Under the horizontal plates of a restaurant robot's chassis, M8 cross bolts carry wheels and swing arms and steady a column. Design the bracket that hangs each bolt end from its plate; 2,000 are needed a year. Measured from the corner between the plate's underside and the bracket's upright outer face, the bolt's axis lies 37.5 mm down. The plate, 3 or 4 mm thick, has two 5.5 mm holes 27 mm in from that face and 18 mm apart, reachable only from above. A 12 mm sleeve or a 30 mm square tube is clamped against the upright. One bracket bears up to 160 N upward or, at the column, 300 N along the bolt. The floor below is wet-mopped.

The bracket turns a horizontal plate into an upright face for a bolt, so an L folded from one strip does it. At 2,000 a year, laser cutting and one bend need no tool of their own. I use 5 mm mild steel, zinc-plated against mop water.

The foot has two M5 threads, since nobody can hold a nut below; 5 mm of steel gives six turns. The 8.5 mm bolt hole sits 37.5 mm down in a 52 mm leg, which leaves 10 mm of metal under it. The bracket is 36 mm wide. At the column, 300 N at 37.5 mm bends it with 11,250 N mm. The foot carries this as far as its screws, where the two threads leave 26 mm of the width; over 26 × 5² / 6 = 108 mm³ that is 104 MPa, under half of the steel's yield of 235 MPa. The bend's inner radius equals the thickness. The free corners are rounded to 5 mm.

The model, in build123d:

```python
"""Angle bracket. Its foot lies under z = 0 and its leg hangs at x = 0. It carries the pivots and the omni wheels, and ties the column to the top deck."""

from build123d import *

ANGLE_T = 5
WHEEL_D = 125
AXLE_Z = WHEEL_D / 2
CASTOR_H = 100
PLATE_Z = CASTOR_H
SLEEVE_BORE = 8.5
ANGLE_W, ANGLE_FOOT, ANGLE_LEG, ANGLE_TAP, ANGLE_PITCH, ANGLE_BOLT = 36, 38, 52, 27, 18, PLATE_Z - AXLE_Z


def block(x0, x1, y0, y1, z0, z1):
    return Solid.make_box(x1 - x0, y1 - y0, z1 - z0, Plane((x0, y0, z0)))


def plan(at):
    return at.position.X, at.position.Y


TO_X = Rot(0, 90, 0)


def angle_taps(angles):
    return [plan(at * Pos(ANGLE_TAP, s * ANGLE_PITCH / 2)) for at in angles for s in (1, -1)]


def bore(places, diameter, depth=None):
    """Holes along z of each place: right through, or that deep to both sides of it."""
    with Locations(*places):
        Hole(diameter / 2, depth)


def flange(at, width, leg, thickness, angle=90):
    """A bend of one thickness' radius and its straight leg. It starts at the underside of an edge; x of the place points off the sheet, z the way it folds."""
    with BuildPart() as fold:
        with BuildSketch(Plane.YZ):
            Rectangle(width, thickness, align=(Align.CENTER, Align.MIN))
        revolve(axis=Axis((0, 0, 2 * thickness), (0, -1, 0)), revolution_arc=angle)
        with Locations(Pos(0, 0, 2 * thickness) * Rot(0, -angle, 0) * Pos(0, 0, -2 * thickness)):
            Box(leg, width, thickness, align=(Align.MIN, Align.CENTER, Align.MIN))
    return at * fold.part


leg = flange(Pos(2 * ANGLE_T, 0, 0) * Rot(0, 180, 0), ANGLE_W, ANGLE_LEG - 2 * ANGLE_T, ANGLE_T)
with BuildPart() as bracket:
    add([block(2 * ANGLE_T, ANGLE_FOOT, -ANGLE_W / 2, ANGLE_W / 2, -ANGLE_T, 0), leg])
    fillet(bracket.edges().filter_by(Axis.X).group_by(Axis.Z)[0] + bracket.edges().filter_by(Axis.Z).group_by(Axis.X)[-1], 5)
    bore(angle_taps([Pos()]), 5)  # tapped M5
    bore([Pos(0, 0, -ANGLE_BOLT) * TO_X], SLEEVE_BORE)

result = bracket.part
```
